- Job: carry a floor-mounted robot arm of about 550 kg and lead its overturning moment into a concrete floor.
- Datum: the robot's turning axis on the top face; x to the side, y to the rear.
- Robot foot, 640 mm square: M20 screws at (±285, ±230) and (±230, ±285), reaching 27 mm below the top face. Two 16 mm locating pins at (270, 270) and (−270, −270), held 25 mm deep.
- Four cover brackets, each on two M6 screws at x = ±433, y = −330 ± 13 and 410 ± 13.
- Floor: M20 anchors, positions free.
- Load: up to 6.4 kN m of overturning, in any direction.
- Limits: 1,500 × 1,500 mm of floor, and 450 kg for this part.
- Indoors, painted surroundings; 400 a year.

The moment has to reach the anchors through one stiff piece, so this is a single plate of S235, flame-cut, with every hole drilled in one jig.

Thickness is 30 mm. That gives the M20 screws their full 27 mm of thread and the pins their 25 mm. At 1,240 × 1,320 mm the plate weighs 1.24 × 1.32 × 0.03 × 7,850 = 385 kg, inside the limit.

Four 22 mm anchor holes stand 50 mm in from the edges. If the plate tips about a side edge, the far pair is 1.19 m away, so each anchor pulls 6.4 / 1.19 / 2 ≈ 2.7 kN, before the weight helps.

The M20 and pin holes go through, which lets chips and water out. The M6 threads are blind, 14 mm deep. The upper edge and the anchor holes' mouths are broken by 0.4 mm, because hands meet them. Such an edge can still cut a sling, so the plate is lifted by four M20 eye bolts, screwed fully home in the robot's threads at (±285, ±230), and never by slings round its edges.

The part in FreeCAD (millimetres):

```python
"""Floor plate. Here z counts from its underside, so the brief's datum on the top face lies at z = 30."""

import FreeCAD as App
import Part
from FreeCAD import Vector

PLATE_T = 30  # the robot stands on the floor plate
BREAK = 0.4
PITCH = {6: 1}
PLATE_W, PLATE_FRONT, PLATE_REAR, ANCHOR_IN, ANCHOR_D = 1240, -720, 600, 50, 22
PLINTH = {"half": 465, "t": 2}  # the sheet cover that the brackets hold
BRACKET = {"hole": 30, "y": (-330, 410)}
BASE = {"bolts": (285, 230), "dowel": 270}


def corners(w, h):
    return [(a * w / 2, b * h / 2) for a in (-1, 1) for b in (-1, 1)]


def drilled(spots, d, edge=0):
    """Through holes at spots of the top face; edge is a chamfer at the mouth."""
    holes = []
    for x, y in spots:
        if edge:
            hole = Part.makeCylinder(d / 2, PLATE_T - edge + 0.5, Vector(x, y, -0.5))
            mouth = Part.makeCone(d / 2, d / 2 + edge + 0.5, edge + 0.5, Vector(x, y, PLATE_T - edge))
            hole = hole.fuse(mouth)
        else:
            hole = Part.makeCylinder(d / 2, PLATE_T + 1, Vector(x, y, -0.5))
        holes.append(hole)
    return holes


def tapped(spots, m, depth):
    """Blind tapped holes at spots of the top face, each with its core hole and drill point."""
    core = m - PITCH[m]
    run_out = 2.5 * PITCH[m]
    point = 0.3 * core
    holes = []
    for x, y in spots:
        z = PLATE_T - depth
        thread = Part.makeCylinder(m / 2, depth + 0.5, Vector(x, y, z))
        drill = Part.makeCylinder(core / 2, run_out, Vector(x, y, z - run_out))
        tip = Part.makeCone(0, core / 2, point, Vector(x, y, z - run_out - point))
        holes.append(thread.multiFuse([drill, tip]))
    return holes


BASE_BOLTS = corners(2 * BASE["bolts"][0], 2 * BASE["bolts"][1]) + corners(2 * BASE["bolts"][1], 2 * BASE["bolts"][0])
BASE_DOWELS = [(BASE["dowel"], BASE["dowel"]), (-BASE["dowel"], -BASE["dowel"])]
BRACKET_X = PLINTH["half"] - PLINTH["t"]
ANCHORS = [(x, y + (PLATE_FRONT + PLATE_REAR) / 2) for x, y in corners(PLATE_W - 2 * ANCHOR_IN, PLATE_REAR - PLATE_FRONT - 2 * ANCHOR_IN)]
PLATE_HOLES = {
    "base": drilled(BASE_BOLTS, 20),
    "dowels": drilled(BASE_DOWELS, 16),
    "brackets": tapped([(side * (BRACKET_X - BRACKET["hole"]), y + step) for side in (1, -1) for y in BRACKET["y"] for step in (-13, 13)], 6, 14),
    "anchors": drilled(ANCHORS, ANCHOR_D, BREAK)}

plate = Part.makeBox(PLATE_W, PLATE_REAR - PLATE_FRONT, PLATE_T, Vector(-PLATE_W / 2, PLATE_FRONT, 0))
plate = plate.makeFillet(10, [e for e in plate.Edges if abs(e.CenterOfMass.z - PLATE_T / 2) < 0.01])
plate = plate.makeChamfer(BREAK, [e for e in plate.Edges if abs(e.CenterOfMass.z - PLATE_T) < 0.01])
plate = plate.cut([hole for group in PLATE_HOLES.values() for hole in group])

result = plate.removeSplitter()
Part.show(result)
```
